- Carries a toy drone's gear and propeller; 400,000 needed each year.
- Heights along the axis, from the gear's lower face:
  - gear hub, acetal, 0 to 5.8, bore 2.0, to be pressed on and kept from sliding off downward;
  - bronze bushes, bore 2.0, at 6.1 to 8.1 and 23.6 to 25.6;
  - propeller hub from 25.6 up, bore 2.05, closed at 30.8 but for a 1.2 mm vent in the middle. From 27.9 up, the bore has a flat 0.73 from the axis;
  - a 1.0 mm screw crosses the hub at 29.2, square to that flat.
- The shaft goes in from below with the gear already on it.
- Peak torque 8.4 mN m, 4,900 rpm, and blows on the blades in crashes.
- Unsealed: damp air and dust reach it.

Damp air rules out plain steel, and a long thin pin with a head is quickly made from wire. So the shaft is headed from stainless 304, then knurled, drilled and ground.

The head, 3.2 mm across and 1 mm thick, stops the gear from below. Above it a knurl of 2.1 mm bites into the gear's bore. It ends at 4.8 mm, short of the lower bush, so it can't scrape there. The journal is 1.97 mm, which gives 0.03 mm of play in the bushes and lets the shaft slide up through both.

At the top, a flat 0.7 mm from the axis turns the propeller to its right angle, and the shaft's end bottoms in the hub. Together they line up the 1.05 mm cross hole with the screw. The shaft stops 1.6 mm above the middle of that hole. What a blow on the blade bends fades out toward the shaft's end, so the hole, its weakest section, lies where it is bent least.

The model, in CadQuery:

```python
"""Rotor shaft. It ends just past the cross hole, where a blow on a blade bends it least.

Heights count from the floor under the drone; the gear's lower face, the brief's zero, is at z = 49.4.
"""

import cadquery as cq

LEAD_IN = 0.3  # height of the chamfer at the shaft's top
GEAR_HUB_Z = 49.4
SHAFT_D, SHAFT_PLAY, SHAFT_TOP, SHAFT_HEAD, KNURL_D, KNURL_L = 2, 0.03, 80.2, (3.2, 1), 2.1, 4.8
FLAT_Y, FLAT_Z = -0.7, 77.2  # the flat that clocks the propeller
CROSS_Z = 78.6
CROSS_HOLE_D = 1.05


def shaft_outline(journal):
    """The shaft's half section: head, seat of the gear, journal, lead-in. The seat's knurl is drawn plain."""
    head, neck = SHAFT_HEAD[0] / 2, GEAR_HUB_Z + KNURL_L
    return [(0, GEAR_HUB_Z - SHAFT_HEAD[1]), (head - 0.3, GEAR_HUB_Z - SHAFT_HEAD[1]), (head, GEAR_HUB_Z - SHAFT_HEAD[1] + 0.3), (head, GEAR_HUB_Z), (KNURL_D / 2, GEAR_HUB_Z),
            (KNURL_D / 2, neck), (journal / 2, neck + 0.15), (journal / 2, SHAFT_TOP - LEAD_IN), (journal / 2 - 0.25, SHAFT_TOP), (0, SHAFT_TOP)]


shaft = cq.Workplane("XZ").polyline(shaft_outline(SHAFT_D - SHAFT_PLAY)).close().revolve(360, (0, 0), (0, 1))

cross_hole = cq.Workplane("XZ", origin=(0, 0, CROSS_Z)).circle(CROSS_HOLE_D / 2).extrude(SHAFT_D, both=True)
flat = cq.Workplane("XY", origin=(0, -SHAFT_D, FLAT_Z)).box(
    2 * SHAFT_D, FLAT_Y + SHAFT_D, SHAFT_TOP - FLAT_Z, centered=(True, False, False)
)

result = shaft.cut(cross_hole).cut(flat)
```
